Cooling water has to take about 500 W out of an aluminium column and return to two fittings beside it. Coordinates are from the column's axis, with z = 0 at the middle of the cooling groove.

The groove is 6.5 mm wide, on a 70 mm radius, in the underside of the column's flange. Toward −y it widens into a pocket 60 mm long and 15 mm wide, open below, where the water line can leave. Below the flange the column is 124 mm across.

Both fittings take 6 mm tube, 10 mm deep, along −y. The tube ends belong at y = −118: one at x = −4.2, z = −39, the other at x = 4.2, z = −63. Water flows at 2 l/min, up to 4 bar, 15 to 30 °C. There may be no joint inside the groove. Quantity: 400 a year.

One length of 6 x 1 mm tube in stainless 316 does the whole run, so the only joints are at the fittings. It resists the water, and compression fittings grip it well.

The loop covers 320° of the groove, about 390 mm of contact. Its two ends then run on straight, toward each other, until they line up with the fittings. There they turn down, lean outward by 20°, and end level at their own heights. The legs stay at least 5 mm clear of the column's 124 mm body. Where they leave the pocket they pass its outer edge by only 0.7 mm, so each bent tube is tried in a gauge with the same groove and pocket.

All the tight bends have a 12 mm centre-line radius, two tube diameters, so one bending tool makes them without flattening the tube.

The 4 mm bore carries 2 l/min at 2.7 m/s. At that flow 500 W warms the water by 500 / 140 = 3.6 K, so the end of the loop cools almost as well as its start.

The part in CadQuery (millimetres):

```python
"""Cooling tube."""

from math import cos, radians, sin, tan
import cadquery as cq

SEAT_Z = 99
WATER_ZS = (63, 39)
TUBE_D = 6
TUBE_WALL = 1
TUBE_END = 118
LOOP_R = 70
LOOP_GAP = 20
LOOP_RUN = 21
BEND_R = 12
LEG_SLANT = 20
LOOP_Z = SEAT_Z + TUBE_D / 2
LEG_X = LOOP_R * sin(radians(LOOP_GAP)) - LOOP_RUN * cos(radians(LOOP_GAP))
LEG_R = LOOP_R * cos(radians(LOOP_GAP)) + LOOP_RUN * sin(radians(LOOP_GAP))


def tube_path():
    """The loop lies round z on z = 0; its legs slant down and end toward -y."""
    loop_x = LOOP_R * sin(radians(LOOP_GAP))
    loop_y = -LOOP_R * cos(radians(LOOP_GAP))
    starts = (cq.Vector(-loop_x, loop_y, 0), cq.Vector(loop_x, loop_y, 0))
    loop = cq.Edge.makeThreePointArc(starts[1], cq.Vector(0, LOOP_R, 0), starts[0])
    legs = []
    for start, x, z in zip(starts, (-LEG_X, LEG_X), WATER_ZS):
        knee = cq.Vector(x, -LEG_R - (LOOP_Z - z) * tan(radians(LEG_SLANT)), z - LOOP_Z)
        legs.append([start, cq.Vector(x, -LEG_R, 0), knee, cq.Vector(x, -TUBE_END, z - LOOP_Z)])
    first = cq.Wire.makePolygon(legs[1][::-1]).fillet(BEND_R)
    last = cq.Wire.makePolygon(legs[0]).fillet(BEND_R)
    return cq.Wire.assembleEdges([*first.Edges(), loop, *last.Edges()])


path = tube_path()
result = (
    cq.Workplane("XZ", origin=(LEG_X, -TUBE_END, WATER_ZS[1] - LOOP_Z))
    .circle(TUBE_D / 2)
    .circle(TUBE_D / 2 - TUBE_WALL)
    .sweep(path)
)
```
